The last motor of a small robot sticks out of the back of its wrist, and I'd like you to close that end. Volume is 300 a year.

The wrist's rear face lies 33.5 mm behind the bend axis. It is 56 high and 58 wide with R8 corners, reaching 25 to the near side and 33 to the far side of the motor's axis. M2.5 threads stand 11 to each side of that axis and 24.3 above and below it.

Past this face the motor's round end is at most Ø38 and reaches 24.5, tapering to Ø26 over the last 5. A socket beside it reaches 28 to the far side and 18.5 back.

The wrist swings in a fork whose root stays 67 mm from the bend axis. The room is dry, and the cap only keeps fingers and dust out.

Depth is squeezed from both sides: the motor ends 24.5 mm past the face, and the fork's root passes 67 mm from the bend axis. A 2 mm wall and an outside depth of 28 mm leave 1.5 mm over the motor.

A square end would put the corner at √(61.5² + 28²) = 67.6 mm, into the fork. So the sides lean in by steps, to 11 mm at the end. The farthest edge then swings at about 64 mm, and the socket still has about 1 mm beside it.

I mould it in ABS, which forms the stepped shell in one shot. The first 13 mm taper by 0.4 mm for release. Four 3 mm ears in open scallops take the screws, so the heads stay inside the outline and the mould opens straight.

CAD program (build123d, mm):

```python
"""Wrist cap. The origin is on the motor's axis at the wrist's rear face; Z points back, Y up and X to the far side."""

import math
from collections import defaultdict
from functools import cache
from build123d import *

BASE = Location()


def polar(r, angle, about=(0, 0)):
    return about[0] + r * math.cos(math.radians(angle)), about[1] + r * math.sin(math.radians(angle))


def oblong(x0, x1, y0, y1, r):
    return [(x0, y0, r), (x1, y0, r), (x1, y1, r), (x0, y1, r)]


DRAFT = math.tan(math.radians(1.1))  # 1.1 degrees; the scallops taper by 1.5 times this
CLEAR = {2.5: 2.9, 3: 3.4, 4: 4.5, 5: 5.5, 6: 6.6, 8: 9}
COVER_EAR = 3
WELL = 3.4
WRIST_HALF = 25
WRIST_HIGH = 28
WRIST_CORNER = 8
WRIST_FAR = 33
WRIST_SCREWS = [(x, way * 24.3, 90 * way) for way in (1, -1) for x in (11, -11)]
WRIST_CAP = [(0, 0), (13, 0.4), (21, 2.5), (26, 6.5), (28, 11)]
WRIST_CAP_WALL = 2


def contour(circles, inset=0):
    """The wire round circles (x, y, r), anticlockwise, joined by tangents; a negative r is a hollow."""
    circles = [(x, y, r - inset) for x, y, r in circles]
    ways = [math.degrees(math.atan2(b[1] - a[1], b[0] - a[0]) - math.acos((a[2] - b[2]) / math.dist(a[:2], b[:2]))) for a, b in zip(circles, circles[1:] + circles[:1])]
    edges = []
    for k, (x, y, r) in enumerate(circles):
        start, end, after = ways[k - 1], ways[k], circles[(k + 1) % len(circles)]
        sweep = (end - start) % 360 if r > 0 else -((start - end) % 360)
        edges.append(Edge.make_three_point_arc(*(polar(r, start + sweep * t, (x, y)) for t in (0, 0.5, 1))))
        edges.append(Edge.make_line(polar(r, end, (x, y)), polar(after[2], end, after[:2])))
    return Wire(edges)


def rounded(corners, inset=0):
    """The wire through corners (x, y, r), anticlockwise, each rounded."""
    circles = []
    for k, (x, y, r) in enumerate(corners):
        here = Vector(x, y)
        come, go = (here - Vector(corners[k - 1][:2])).normalized(), (Vector(corners[(k + 1) % len(corners)][:2]) - here).normalized()
        turn = math.copysign(1, come.cross(go).Z)
        radius = turn * max(r - turn * inset, min(r, 2))
        centre = here + Vector(-come.Y - go.Y, come.X + go.X) * ((inset + radius) / (1 + come.dot(go)))
        circles.append((centre.X, centre.Y, radius))
    return contour(circles)


def lofted(outline, shape, levels, at=BASE):
    """A solid through an outline at levels (z, inset)."""
    return Solid.make_loft([outline(shape, inset).moved(at * Pos(0, 0, z)) for z, inset in levels], ruled=True)


def rod(d, low, high, at=BASE):
    return Solid.make_cylinder(d / 2, high - low).moved(at * Pos(0, 0, low))


def wells(screws, radius, low, high=30):
    """Scallops for the screw heads, open to the rim."""
    return [lofted(contour, [(0, 0, radius), (12, 0, radius)], [(low, 0), (high, (low - high) * DRAFT * 1.5)], Pos(x, y) * Rot(0, 0, way)) for x, y, way in screws]


def inner_levels(levels, wall):
    """The levels of a shell's inside."""
    shifted = [(-1, levels[0][1] + wall)]
    for before, here, after in zip(levels, levels[1:], [*levels[2:], (levels[-1][0], levels[-1][1] + 1)]):
        leans = [math.atan2(b[1] - a[1], b[0] - a[0]) for a, b in ((before, here), (here, after))]
        mean, reach = sum(leans) / 2, wall / math.cos((leans[1] - leans[0]) / 2)
        shifted.append((here[0] - reach * math.sin(mean), here[1] + reach * math.cos(mean)))
    return shifted


def eased(solid, radius):
    """The solid with its sharp edges above the rim rounded."""
    sides = defaultdict(list)
    for face in solid.faces():
        for edge in face.edges():
            sides[edge].append(face.normal_at(edge @ 0.5))
    return solid.fillet(radius, [edge for edge, normals in sides.items() if normals[0].get_angle(normals[-1]) > 20 and edge.bounding_box().max.Z > COVER_EAR + 0.1])


def cover_sides(outer, inner, screws, screw=3, wall=2, ease=True):
    well = WELL if screw == 3 else 2.6
    with BuildPart() as outside:
        add(outer)
        add(wells(screws, well, COVER_EAR), mode=Mode.SUBTRACT)
    with BuildPart() as inside:
        add(inner)
        add(wells(screws, well + wall - 0.1, -2), mode=Mode.SUBTRACT)
        add([rod(CLEAR[screw], -1, COVER_EAR, Pos(x, y)) for x, y, _ in screws])
    return outside.part, eased(inside.part, 0.8) if ease else inside.part


WRIST_SECTION, WRIST_TAIL = [oblong(*sides, -WRIST_HIGH, WRIST_HIGH, WRIST_CORNER) for sides in ((-WRIST_FAR, WRIST_HALF), (-WRIST_HALF, WRIST_FAR))]


@cache
def wrist_cap_sides():
    return cover_sides(lofted(rounded, WRIST_TAIL, WRIST_CAP), lofted(rounded, WRIST_TAIL, inner_levels(WRIST_CAP, WRIST_CAP_WALL)), WRIST_SCREWS, 2.5, 1.5)


sides = wrist_cap_sides()

with BuildPart() as cover:
    add(sides[0])
    add(sides[1], mode=Mode.SUBTRACT)

result = cover.part
```
